A set-up socket in a sealed drive is used a few times in its life and must stay dry in between. This part closes its port. Datum: port axis and the housing's outer face, z = 0, z outward.

- Port: M12 × 1 through a 4.5 mm wall, with a ring seat 14.6 mm across and 0.75 mm deep at the outside.
- USB socket inside: 7.5 × 2.5 mm, with its mouth at z = -1.
- Circuit board below: z = -9.
- Nearest port: its hexagon, 18 mm over corners, is centred 19.7 mm away.
- It must open with a flat screwdriver, and its seal must not get lost when it is out.
- Exposure: water jets and cleaning.
- Needed: 3,000 a year.

The USB socket stands inside the port's thread, so the plug has to be hollow. A 9 mm bore, 4.8 mm deep, passes over the socket and leaves 0.6 mm above its mouth. The plug is turned from C360 brass, which threads cleanly, and nickel plated.

Under the 16 mm head is a 12 mm collar, then a 10.6 mm neck. An 11.5 × 1 mm O-ring stretches over the collar and stays there when the plug is out. The head presses it into the 0.75 mm seat, a squeeze of a quarter.

The neck also gives the thread a clean run-out and still has a 0.8 mm wall. About 2.7 mm of thread engages the housing, enough for a plug that carries only its seal's force. A slot 1.5 mm wide and 1.8 mm deep takes the screwdriver.

The model, in CadQuery:

```python
"""Service plug."""

import math

import cadquery as cq

BUS_AT, BUS_SIDE, M12_AT, M12_SIDE, PLUG_AT = 116, 15.3, 136.5, 13.3, 151
PORTS = [(BUS_AT, -BUS_SIDE, 8, 0.5), (BUS_AT, BUS_SIDE, 8, 0.5), (M12_AT, -M12_SIDE, 12, 1), (M12_AT, M12_SIDE, 12, 1), (PLUG_AT, 0, 12, 1)]  # station, side, thread, pitch
PLUG_D = 16
PLUG_RIM = 2.3
PLUG_H = 4.2
PLUG_SLOT = 1.5
PLUG_SLOT_DEEP = 1.8
PLUG_STEM, PLUG_HOLLOW_D, PLUG_HOLLOW, PLUG_NECK_D, PLUG_NECK = 5.2, 9, 4.8, 10.6, 1.1
PLUG_COLLAR = 0.7


def plug_crown_radius():
    rise = PLUG_H - PLUG_RIM
    return ((PLUG_D / 2) ** 2 + rise ** 2) / (2 * rise)


stem, neck, neck_end = PORTS[-1][2] / 2, PLUG_NECK_D / 2, -PLUG_COLLAR - PLUG_NECK
crown = plug_crown_radius()
crown_mid = (PLUG_D / 4, PLUG_H - crown + math.sqrt(crown ** 2 - (PLUG_D / 4) ** 2))

slot = (
    cq.Workplane("XY", origin=(0, 0, PLUG_H - PLUG_SLOT_DEEP))
    .box(PLUG_D + 1, PLUG_SLOT, PLUG_H, centered=(True, True, False))
)

plug = (
    cq.Workplane("XZ")
    .moveTo(0, PLUG_H)
    .lineTo(0, PLUG_HOLLOW - PLUG_STEM)
    .lineTo(PLUG_HOLLOW_D / 2, PLUG_HOLLOW - PLUG_STEM)
    .lineTo(PLUG_HOLLOW_D / 2, -PLUG_STEM)
    .lineTo(stem - 0.7, -PLUG_STEM)
    .lineTo(stem, 0.7 - PLUG_STEM)
    .lineTo(stem, neck_end)
    .lineTo(neck, neck_end)
    .lineTo(neck, -PLUG_COLLAR)
    .lineTo(stem, -PLUG_COLLAR)
    .lineTo(stem, 0)
    .lineTo(PLUG_D / 2, 0)
    .lineTo(PLUG_D / 2, PLUG_RIM)
    .threePointArc(crown_mid, (0, PLUG_H))
    .close()
    .revolve(360, (0, 0, 0), (0, 1, 0))
    .cut(slot)
)

result = plug
```
